Design the output member of a micro steering servo: it takes torque from the last pinion and turns the steering horn and a position sensor. Heights in mm from the top of its lower bush.

- Bush: bore 2.0, 1.5 long, with a 0.2 thrust washer on top
- Ball bearing 4 x 7 x 2.5, underside at 5.3
- Pinion: 10 teeth, module 0.2, 25 degrees, shift +0.35, axis 4.4 away, from 2.9 to 5.05; ratio 3.4
- A wheel of R2.5 turns on the pinion's axis, below 2.9
- Sensor rotor: D-shaped hole 1.58 across, flat 0.39 from the axis, from -4.0 to -2.0; no play allowed
- Horn: 28-tooth spline on 3.97, from 8.6 to 11.6, with an M1.6 screw
- Fixed stops, 95 degrees each way, from R2.3 outward and up to 1.7; a wall at R3.0 surrounds the track
- Expected stall torque 0.111 N m, horn pull 11.1 N
- 3,000 a year

Horn, wheel, stop and sensor must keep their angles to each other, so they are one piece with no joint to slip. Spline, teeth and tab would each need a cutting operation. Metal injection moulding forms them together in 420 stainless, which is then hardened. Only the thread is tapped and the journals and drive ground.

The ratio gives 34 teeth. Their shift of -0.35 balances the pinion's and keeps the 4.4 mm centre distance. The face is 2.0 mm for a tooth load of 0.111 / 0.0034 = 33 N.

Below the wheel the hub is 3.2 mm across, which clears the neighbouring wheel by 0.3 mm. The stop tab stands on this hub, 1.0 mm thick and reaching 2.85 mm, inside the R3.0 wall.

A 4.5 mm shoulder carries the bearing's inner ring. The lower journal is 1.97 mm. The D is 1.60 mm across, 0.02 tight in the rotor, with a chamfered end to start it.

The model, in FreeCAD:

```python
"""Output gear. Spline, journal, wheel, hub, lower journal and drive in one piece, about its own axis; the top of the lower bush lies at z = 12.4."""

import FreeCAD as App
import Part
from FreeCAD import Vector
from math import acos, atan2, cos, degrees, pi, radians, sin, tan

Z_HIGH_SEAM = 12.4
Z_TIP = 24
LEAD_IN = 0.3
LAST_MODULE = 0.2
SHIFT = 0.35
ROOT_FILLET = 0.3
# module, count, shift, addendum, angle, thinning
OUTPUT_WHEEL = (LAST_MODULE, 34, -SHIFT, 1.1, 25, 0.016)


def polar(radius, angle):
    return Vector(radius * cos(radians(angle)), radius * sin(radians(angle)), 0)


SPLINE_D, SPLINE_TEETH, GROOVE_DEPTH, GROOVE_W, GROOVE_FLOOR_W, GROOVE_OUT, Z_SPLINE = 3.97, 28, 0.17, 0.33, 0.08, 0.05, 20.8
TIP_CHAMFER_W, TIP_CHAMFER_H = 0.3, 0.45
HORN_SCREW_D, HORN_THREAD_L, HORN_DRILL_D, HORN_DRILL_L, HORN_MOUTH = 1.6, 3, 1.25, 3.8, 1.85
Z_WHEEL, OUTPUT_FACE, HUB_D, SHOULDER_D = 15.5, 2, 3.2, 4.5
JOURNAL_D, DRIVE_D, DRIVE_FLAT, Z_DRIVE_END, Z_DRIVE_TOP, DRIVE_CHAMFER = 1.97, 1.6, 0.4, 8.6, 10.8, 0.2
BEARING_BORE = 4
BEARING_W = 2.5
Z_BEARING = 17.7
WASHER_T = 0.2
OUTPUT_FLOAT = 0.08
Z_HUB = Z_HIGH_SEAM + WASHER_T + OUTPUT_FLOAT
TAB_T = 1
TAB_REACH = 2.85

ORIGIN = Vector(0, 0, 0)
AXIS = Vector(0, 0, 1)


def rim(shape, z):
    """The outer edges of the flat faces at height z."""
    return [
        edge
        for face in shape.Faces
        if abs(face.BoundBox.ZMin - z) < 1e-4 and abs(face.BoundBox.ZMax - z) < 1e-4
        for edge in face.OuterWire.Edges
    ]


def arc(start, end, centre):
    """The shorter arc from start to end about centre."""
    radius = (start - centre).Length
    middle = (start - centre) + (end - centre)
    middle.normalize()
    return Part.Arc(start, centre + middle * radius, end).toShape()


def groove_outline():
    """The spline's V grooves."""
    r = SPLINE_D / 2
    points = [
        Vector(r - GROOVE_DEPTH, -GROOVE_FLOOR_W / 2, 0),
        Vector(r + GROOVE_OUT, -GROOVE_W / 2, 0),
        Vector(r + GROOVE_OUT, GROOVE_W / 2, 0),
        Vector(r - GROOVE_DEPTH, GROOVE_FLOOR_W / 2, 0),
    ]
    groove = Part.Face(Part.makePolygon(points + points[:1]))
    return [groove.rotated(ORIGIN, AXIS, k * 360 / SPLINE_TEETH) for k in range(SPLINE_TEETH)]


def tooth_outline(module, count, shift, addendum, angle, thinning):
    """Involute teeth, two arcs to a flank, with rounded roots; the first one lies on +x."""
    angle = radians(angle)
    pitch = module * count / 2
    root = pitch - module * (1.25 - shift)
    top = pitch + module * (addendum + shift)
    base = pitch * cos(angle)
    start = base if base > root + module / 5 else root - module / 10
    rounding = ROOT_FILLET * module

    def flank(radius, side):
        pressure = acos(min(base / radius, 1))
        half = (pi / 2 + 2 * shift * tan(angle) - thinning / module) / count + tan(angle) - angle - tan(pressure) + pressure
        return polar(radius, side * degrees(half))

    def flank_edges(side):
        """The edges from the root circle out to the tip, and the angle where they leave the root circle."""
        points = [flank(start + (top - start) * (k / 4) ** 1.5, side) for k in range(5)]
        lower = Part.Arc(*points[:3]).toShape().Curve
        centre, radius = lower.Center, lower.Radius
        # The root rounding touches the root circle and the lower flank arc from outside
        a, b, d = root + rounding, radius + rounding, centre.Length
        turn = degrees(atan2(centre.y, centre.x) + side * acos((a * a + d * d - b * b) / (2 * a * d)))
        middle = polar(a, turn)
        touch = centre + (middle - centre) * (radius / b)
        edges = [
            arc(polar(root, turn), touch, middle),
            arc(touch, points[2], centre),
            Part.Arc(*points[2:]).toShape(),
        ]
        return edges, turn

    rising, _ = flank_edges(-1)
    falling, turn = flank_edges(1)
    tip = arc(flank(top, -1), flank(top, 1), ORIGIN)
    # Root circle up to the next tooth
    gap = arc(polar(root, turn), polar(root, 360 / count - turn), ORIGIN)
    tooth = rising + [tip] + falling[::-1] + [gap]

    return Part.Face(Part.Wire([edge.rotated(ORIGIN, AXIS, k * 360 / count) for k in range(count) for edge in tooth]))


profile = [
    Vector(x, 0, z)
    for x, z in (
        (0, Z_DRIVE_END), (DRIVE_D / 2, Z_DRIVE_END), (DRIVE_D / 2, Z_DRIVE_TOP), (JOURNAL_D / 2, Z_DRIVE_TOP + DRIVE_CHAMFER),
        (JOURNAL_D / 2, Z_HUB), (HUB_D / 2, Z_HUB), (HUB_D / 2, Z_WHEEL + OUTPUT_FACE), (SHOULDER_D / 2, Z_WHEEL + OUTPUT_FACE),
        (SHOULDER_D / 2, Z_BEARING), (BEARING_BORE / 2, Z_BEARING), (BEARING_BORE / 2, Z_BEARING + BEARING_W), (SPLINE_D / 2, Z_BEARING + BEARING_W + LEAD_IN),
        (SPLINE_D / 2, Z_TIP - TIP_CHAMFER_H), (SPLINE_D / 2 - TIP_CHAMFER_W, Z_TIP), (0, Z_TIP),
    )
]
gear = Part.Face(Part.makePolygon(profile + profile[:1])).revolve(ORIGIN, AXIS, 360)

grooves = [
    face.translated(Vector(0, 0, Z_SPLINE)).extrude(Vector(0, 0, Z_TIP - Z_SPLINE))
    for face in groove_outline()
]
gear = gear.cut(grooves)

mouth_h = (HORN_MOUTH - HORN_SCREW_D) / 2  # 90 degree countersink
gear = gear.cut(Part.makeCylinder(HORN_SCREW_D / 2, HORN_THREAD_L, Vector(0, 0, Z_TIP - HORN_THREAD_L)))
gear = gear.cut(Part.makeCone(HORN_SCREW_D / 2, HORN_MOUTH / 2, mouth_h, Vector(0, 0, Z_TIP - mouth_h)))
gear = gear.cut(Part.makeCylinder(HORN_DRILL_D / 2, HORN_DRILL_L, Vector(0, 0, Z_TIP - HORN_DRILL_L)))

# Wheel, stop tab, and the flat that turns the potentiometer, with a lead-in all round the D
wheel = tooth_outline(*OUTPUT_WHEEL).translated(Vector(0, 0, Z_WHEEL)).extrude(Vector(0, 0, OUTPUT_FACE))
gear = gear.fuse(wheel).removeSplitter()
tab = Part.makeBox(TAB_REACH, TAB_T, Z_WHEEL - Z_HUB, Vector(0, -TAB_T / 2, Z_HUB))
gear = gear.fuse(tab).removeSplitter()
flat = Part.makeBox(DRIVE_D, DRIVE_D, Z_DRIVE_TOP - Z_DRIVE_END, Vector(DRIVE_FLAT, -DRIVE_D / 2, Z_DRIVE_END))
gear = gear.cut(flat)
gear = gear.makeChamfer(DRIVE_CHAMFER, rim(gear, Z_DRIVE_END))

result = gear
Part.show(result)
```
